A robot's lance has two round necks, 40 mm in diameter and 18.2 mm long between shoulders, 101 mm apart. Each lies in a half-round seat of a bracket and needs a removable counterpart; both together make 800 a year. From the neck's axis, the bracket's face stops 0.5 mm short and is 60 mm wide. It has four M4 threads, 9 mm deep, at 25 mm to each side and at 4.8 and 13.2 mm below the seat's upper edge. The wrist's limit of 16.6 N m, taken by the pair, puts about 165 N on each. The lance must neither turn nor creep, and is removed for cleaning.

Friction has to hold the neck, so the screws must press on it and not close the joint. The cap's face also stops 0.5 mm short of the axis, which leaves a 1 mm gap to the bracket, and all the screw force goes into the neck. Against 165 N, four M4 screws have ample reserve.

The cap is 18 mm high, so it fits between the neck's shoulders with 0.2 mm to spare and keeps the lance from sliding. It is milled from 6061 flat bar, as the seat must be true to the bracket's. The ears are 11 mm thick: an M4 × 20 screw crosses them and the gap and has 8 mm left for the thread. The ways for the screw heads are open to the side, so a 7.4 mm wide cutter path makes them. The outer corners are rounded, because the lance dips among loose items.

The part in build123d (millimetres):

```python
"""Clamp cap."""

import math
from collections import namedtuple
from build123d import *

CENTRE = (0, 0)
FRONT = (1, 0, 0)
LEFT = (0, 1, 0)
UP = (0, 0, 1)


def polar(centre, r, angle):
    return (centre[0] + r * math.cos(math.radians(angle)), centre[1] + r * math.sin(math.radians(angle)))


def grid(us, vs):
    return [(u, v) for u in us for v in vs]


LEAD_IN = 0.5
PITCH = {2: 0.4, 2.5: 0.45, 3: 0.5, 4: 0.7, 5: 0.8, 6: 1, 8: 1.25}
CLEAR = {2.5: 2.9, 3: 3.4, 4: 4.5, 5: 5.5, 6: 6.6, 8: 8.5}
Site = namedtuple("Site", "origin u v out")
Flat = namedtuple("Flat", "name site outline height")  # all that stands on the site within the outline is taken off
Bore = namedtuple("Bore", "name site spot d depth cored fit lead_in", defaults=(0, False, LEAD_IN))
Spigot = namedtuple("Spigot", "name site spot d outer_d height lead_in", defaults=(0,))
Groove = namedtuple("Groove", "name site spot d outer_d height")
Drill = namedtuple("Drill", "name site spots d depth blind", defaults=(False,))
Ream = namedtuple("Ream", "name site spots d depth")
Sink = namedtuple("Sink", "name site spots d height")  # counterbores and spot faces; the site is their floor
Cone90 = namedtuple("Cone90", "name site spots d")
Tap = namedtuple("Tap", "name site spots d depth through pitch", defaults=(False, None))


def at_x(x, way):
    return Site(Vector(x, 0, 0), Vector(LEFT), Vector(UP), Vector(way, 0, 0))


def at_z(z, way=1):
    return Site(Vector(0, 0, z), Vector(FRONT), Vector(LEFT), Vector(0, 0, way))


def point(site, spot, off=0):
    return site.origin + site.u * spot[0] + site.v * spot[1] + site.out * off


def plane(site, spot=CENTRE, off=0, angle=0):
    """The plane at a spot, with z out of the site and x at that angle on it."""
    u, v = polar(CENTRE, 1, angle)
    return Plane(point(site, spot, off), x_dir=site.u * u + site.v * v, z_dir=site.out)


def pitch_of(tap):
    return tap.pitch or PITCH[tap.d]


def core_of(tap):
    """Diameter and depth of a thread's drilled hole."""
    return round(tap.d - pitch_of(tap), 1), tap.depth + (0 if tap.through else 2 * pitch_of(tap))


def cutters(cut):
    """The solids that a machined feature takes away."""
    def rod(spot, d, low, high):
        return Solid.make_cylinder(d / 2, high - low, plane(cut.site, spot, low, 33))

    def lead_in(spot, d, size):
        return Solid.make_cone(d / 2 - 0.2, d / 2 + size, size + 0.2, plane(cut.site, spot, -size - 0.2, 33))

    match cut:
        case Flat():
            sheet = Plane(cut.site.origin, x_dir=cut.site.u, z_dir=cut.site.u.cross(cut.site.v))
            return [Solid.extrude(sheet * Face(hull(cut.outline)), cut.site.out * cut.height)]
        case Bore():
            return [rod(cut.spot, cut.d, -cut.depth, 0), *([lead_in(cut.spot, cut.d, cut.lead_in)] if cut.fit and cut.lead_in else [])]
        case Spigot() if cut.lead_in:
            return [plane(cut.site, cut.spot, angle=33) * turned((cut.d, 0), (cut.outer_d, 0), (cut.outer_d, cut.height), (cut.d - 2 * cut.lead_in, cut.height),
                                                                 (cut.d, cut.height - cut.lead_in))]
        case Spigot() | Groove():
            return [rod(cut.spot, cut.outer_d, 0, cut.height) - rod(cut.spot, cut.d, 0, cut.height)]
        case Drill() | Ream():
            return [rod(s, cut.d, -cut.depth, 0) for s in cut.spots]
        case Sink():
            return [rod(s, cut.d, 0, cut.height) for s in cut.spots]
        case Cone90():
            return [lead_in(s, 1, cut.d / 2 - 0.5) for s in cut.spots]
        case Tap():
            d, depth = core_of(cut)
            return [rod(s, cut.d, -cut.depth, 0) for s in cut.spots] + [rod(s, d, -depth, -cut.depth) for s in cut.spots if not cut.through]


def machine(cuts):
    """Takes the features off the part that is being built."""
    for cut in cuts:
        add(cutters(cut), mode=Mode.SUBTRACT, clean=False)


def tangents(circles):
    """For each circle of an outline (anticlockwise), the angles at which the outline meets and leaves it."""
    if len(circles) == 1:
        return [(0, 360)]
    leave = []
    for (u0, v0, r0), (u1, v1, r1) in zip(circles, circles[1:] + circles[:1]):
        leave.append(math.degrees(math.atan2(v1 - v0, u1 - u0) - math.acos((r0 - r1) / math.hypot(u1 - u0, v1 - v0))))
    return [(a, a + (b - a) % 360 - (360 if c[2] < 0 else 0)) for c, a, b in zip(circles, leave[-1:] + leave, leave)]


def hull(circles):
    """The outline of arcs and straight lines round circles (u, v, r); a negative radius is an inside corner."""
    if len(circles) == 1:
        return Wire.make_circle(circles[0][2], Plane(circles[0][:2]))
    arcs = [[polar(c, c[2], t) for t in (a, (a + b) / 2, b)] for c, (a, b) in zip(circles, tangents(circles))]
    return Wire([e for arc, after in zip(arcs, arcs[1:] + arcs[:1]) for e in (Edge.make_three_point_arc(*arc), Edge.make_line(arc[2], after[0]))])


def cornered(*corners):
    """The circles that round the corners (u, v, r) of a polygon, anticlockwise."""
    circles = []
    for before, (u, v, r), after in zip(corners[-1:] + corners, corners, corners[1:] + corners[:1]):
        a, b = math.atan2(v - before[1], u - before[0]), math.atan2(after[1] - v, after[0] - u)
        turn = (b - a + math.pi) % math.tau - math.pi
        r = math.copysign(r, turn)
        circles.append((*polar((u, v), r / math.cos(turn / 2), math.degrees(a + turn / 2) + 90), r))
    return circles


def turned(*profile):
    """A body of revolution about z from (diameter, z) corners."""
    with BuildPart() as body:
        with BuildSketch(Plane.XZ):
            Polygon(*[(d / 2, z) for d, z in profile], align=None)
        revolve(axis=Axis.Z)
    return body.part


BRACKET_HALF = 30
JAW_H = 18
NECK_D = 40
SPLIT = 0.5
CAP_EAR = 11.5
CAP_SIDE = 17
CAP_NOSE = 37
CAP_SCREWS = grid((-25, 25), (-4.8, -13.2))
CAP_OUTLINE = cornered((SPLIT, -BRACKET_HALF, 0.5), (CAP_SIDE, -BRACKET_HALF, 10), (CAP_NOSE, -CAP_SIDE, 6), (CAP_NOSE, CAP_SIDE, 6), (CAP_SIDE, BRACKET_HALF, 10),
                       (SPLIT, BRACKET_HALF, 0.5))
CAP_CUTS = [Flat("seat of the neck", at_z(-JAW_H - 0.5), [(0, 0, NECK_D / 2)], JAW_H + 0.5),
            *(Flat("way of a screw head", at_x(CAP_EAR, 1), [(y, z, 3.7), (math.copysign(BRACKET_HALF + 1, y), z, 3.7)], 24) for y, z in CAP_SCREWS),
            Drill("screw holes", at_x(SPLIT, -1), CAP_SCREWS, CLEAR[4], CAP_EAR - SPLIT)]

with BuildPart() as cap:
    with BuildSketch():
        add(Face(hull(CAP_OUTLINE)))
    extrude(amount=-JAW_H)
    machine(CAP_CUTS)

result = cap.part
```
